The fixed board of a hand-pumped fireplace bellows carries one handle, the air inlet and the nozzle; 30,000 are needed a year. Take the hinge line as x = 0, handles toward +x, and the board's underside as z = 0. A second board of matching outline swings 27° above it and must sweep 0.5 litre, within 175 mm of width and x = 300. A block with a flat underside at z = 9 sits from x = -38 to -1, with a 22 mm wide air groove in that underside. A metal socket closes round both: at x = -38 it is 30.7 mm wide inside with its floor at z = 5.9, and it grows rearward by 8° a side and 3.5° below, to x = -23. A 46 mm square valve flap centred at x = 72 needs 10 mm of seat all round. Upholstery nails with 11 mm heads and 10 mm shanks enter face and edges. The handle's end takes 100 N.

I use 12 mm plywood, routed from both faces. The nail heads fit its edge and the shanks stay inside it, except two under the nose that end in the block. With 100 N at the tip, the neck sees 100 x 93 / (47 x 12² / 6) = 8 MPa.

A 155 mm belly gives about 17,500 mm² of chamber centred 75 mm behind the hinge, so 27° sweeps 0.62 litre. The handle is 42 mm wide and ends round at x = 273. Edges are rounded 1 mm for the hands and the covering.

In front, a 3 mm rebate brings the seat down to z = 9. A 22 mm slot of the same depth runs back to x = 26 and leads air under the hinge into the groove. The underside rises at 7.5° from x = 10 toward the socket, and the nose leaves 0.2 mm round it for adhesive. That leaves only 2.9 mm of wood at the tip, which the glued block backs up.

The inlet is 24 mm across, which leaves the flap 11 mm of seat.

The part in CadQuery (millimetres):

```python
"""Lower paddle."""

from math import cos, radians, sin, tan
import cadquery as cq

PLY, EASE = 12, 1  # plywood, and the radius of its edges
HANDLE_END, HANDLE_W = 273, 42
BELLY_X, BELLY_W, BELLY_R = 86, 155, 60
FLANK, SHOULDER = 34, 46  # angles of the outline before and behind the belly
NECK_R = 80
HINGE_GAP = 2
NOSE_X, THROAT_R, KNEE_X, TAPER_END = -38, 8, -18, 10  # the wooden nose
KEEL = 7.5
REBATE = 3  # seat of the nose block
INLET_X, INLET_D = 72, 24
PASSAGE_W = 22
PASSAGE_END = 26
STEEL = 0.5
TIP_X, TIP_W, TIP_H, NOZZLE_Z = -117, 9.5, 7.5, 14
SPREAD, RISE = 8, 3.5  # taper of each side, and of top and bottom
ROOT_X, GLUE = -23, 0.2  # the nozzle's rear end, and the epoxy on the wood


def slope(angle):
    return tan(radians(angle))


def nozzle_y(x):
    return TIP_W / 2 + (x - TIP_X) * slope(SPREAD)


def nozzle_z(x, side=1, inset=0):
    return NOZZLE_Z + side * (TIP_H / 2 - inset + (x - TIP_X) * slope(RISE))


def flank_y(x):
    return BELLY_W / 2 - BELLY_R + BELLY_R / cos(radians(FLANK)) + (x - BELLY_X) * slope(FLANK)


def keel_z(x):
    return (TAPER_END - x) * slope(KEEL)


UNDERSIDE = [*[(x, nozzle_z(x, -1, STEEL + GLUE)) for x in (NOSE_X, ROOT_X)], *[(x, keel_z(x)) for x in (KNEE_X, TAPER_END)]]


def across(corners):
    """A side view (x, z), drawn right across the width."""
    return cq.Workplane("XZ").polyline(corners).close().extrude(BELLY_W, both=True)


def paddle(front):
    """The pear shape of the paddles, from front to the round end of the handle."""
    throat = (nozzle_y(0) - STEEL - GLUE - flank_y(0)) / (slope(FLANK) - slope(SPREAD))
    apex = BELLY_X + BELLY_R * sin(radians(SHOULDER - FLANK) / 2) / cos(radians(SHOULDER + FLANK) / 2)
    neck, grip = apex + (flank_y(apex) - HANDLE_W / 2) / slope(SHOULDER), HANDLE_W / 2
    left = [
        (front, nozzle_y(front) - STEEL - GLUE),
        (throat, flank_y(throat)),
        (apex, flank_y(apex)),
        (neck, grip),
        (HANDLE_END - grip, grip),
    ]
    right = [(x, -y) for x, y in reversed(left)]
    board = (
        cq.Workplane("XY")
        .polyline(left)
        .threePointArc((HANDLE_END, 0), right[0])
        .polyline(right)
        .close()
        .extrude(PLY)
    )
    for x, radius in ((throat, THROAT_R), (apex, BELLY_R), (neck, NECK_R)):
        corners = cq.selectors.BoxSelector((x - 1, -BELLY_W, 0), (x + 1, BELLY_W, PLY))
        board = board.edges("|Z").edges(corners).fillet(radius)
    return board.faces("|Z").edges().fillet(EASE)


result = (
    paddle(NOSE_X)
    .cut(across([*UNDERSIDE, (NOSE_X, 0)]))
    .copyWorkplane(cq.Workplane("XY", origin=(0, 0, PLY)))
    .moveTo(-HINGE_GAP / 2 - BELLY_W / 2, 0)
    .rect(BELLY_W, BELLY_W)
    .cutBlind(-REBATE)  # rebate for the nose block
    .moveTo(0, 0)
    .slot2D(2 * PASSAGE_END, PASSAGE_W)
    .cutBlind(-REBATE)  # leads the air under the hinge
    .moveTo(INLET_X, 0)
    .hole(INLET_D)
)
```
